A slanting 12 mm tube steadies each landing leg of an 8.5 kg drone against the underside of its bottom plate, and this fitting holds the tube's upper end. Take as datum the point where the tube's axis meets the plate: the axis leaves it downward and outboard, 40 degrees from upright, the tube begins 18 mm along it, and an M3 cross bolt passes fore and aft at 35 mm. The plate offers two M3 threads, 4 mm outboard of the datum and 16 mm before and behind it. If a foot catches sideways with the aircraft's whole weight, 145 N runs along the tube, pushing or pulling. Yearly need: six.

A sleeve at 40 degrees on a flat foot would be awkward to mill and needs no tool when printed, so I sinter it in PA12, with the sleeve in the plane of the layers.

The sleeve is 17 mm across and reaches 42 mm along the axis. Its 12.3 mm bore leaves 0.3 mm for epoxy and ends in a small lead-in. The bolt sets the tube while the epoxy cures and backs it up afterwards. Alone, it would press on the two walls with 145 / (3 × 5.7) = 8.5 MPa, which nylon bears. Bosses give its head and nut flat seats 18 mm apart.

The flange is 28 x 42 x 4 mm and shifted 4 mm outboard to centre on the screws. An 8 mm web fills the sharp angle between sleeve and flange, where a push or pull would otherwise bend the joint.

The part in CadQuery (millimetres):

```python
"""Brace socket. The origin is where the brace's line meets the underside of the bottom plate."""

import math
import cadquery as cq

M3_CLEAR = 3.4
PRINT_PLAY = 0.3
TUBE_D = 12
SLEEVE_D, BOLT_BOSS, BOLT_GRIP = 17, 8, 18  # epoxy fills the play between tubes and sockets; the cross bolts set them while it cures, and back it up
BRACE_ANGLE = 40
BRACE_START, BRACE_SLEEVE, BRACE_BOLT = 18, 42, 35  # along the brace, from either end of its line
BRACE_FLANGE, BRACE_FLANGE_SHIFT, BRACE_SCREWS = (28, 42, 4), 4, 32


def polar(radius, angle):
    return radius * math.cos(math.radians(angle)), radius * math.sin(math.radians(angle))


SOCKET_R = (TUBE_D + PRINT_PLAY) / 2

dx, dz = polar(1, BRACE_ANGLE - 90)
line = cq.Plane(origin=(0, 0, 0), xDir=(0, 1, 0), normal=(dx, 0, dz))

sleeve = cq.Workplane(line).circle(SLEEVE_D / 2).extrude(BRACE_SLEEVE)
web = (  # web between the sleeve and the flange
    cq.Workplane("XZ")
    .polyline([(0, 0), (BRACE_FLANGE[0] / 2 + BRACE_FLANGE_SHIFT - 1, 0), polar(BRACE_START + 9, BRACE_ANGLE - 90)])
    .close()
    .extrude(4, both=True)
)
above = cq.Workplane("XY").box(2 * SLEEVE_D, 2 * SLEEVE_D, SLEEVE_D, centered=(True, True, False))
flange = (
    cq.Workplane("XY", origin=(BRACE_FLANGE_SHIFT, 0, 0))
    .rect(*BRACE_FLANGE[:2])
    .extrude(-BRACE_FLANGE[2])
    .edges("|Z")
    .fillet(5)
    .pushPoints([(0, -BRACE_SCREWS / 2), (0, BRACE_SCREWS / 2)])
    .hole(M3_CLEAR)
)

bolt = cq.Workplane("XZ", origin=(BRACE_BOLT * dx, 0, BRACE_BOLT * dz))
boss = bolt.circle(BOLT_BOSS / 2).extrude(BOLT_GRIP / 2, both=True)
bolt_hole = bolt.circle(M3_CLEAR / 2).extrude(BOLT_GRIP / 2, both=True)

bore = cq.Workplane(line).workplane(offset=BRACE_START).circle(SOCKET_R).extrude(BRACE_SLEEVE)
lead_in = cq.Workplane(
    obj=cq.Solid.makeCone(
        SOCKET_R - 0.5, SOCKET_R + 0.5, 1, pnt=line.toWorldCoords((0, 0, BRACE_SLEEVE - 1)), dir=line.zDir
    )
)

result = (
    sleeve.union(web)
    .cut(above)
    .union(flange)
    .union(boss)
    .cut(bolt_hole)
    .cut(bore)
    .cut(lead_in)
)
```
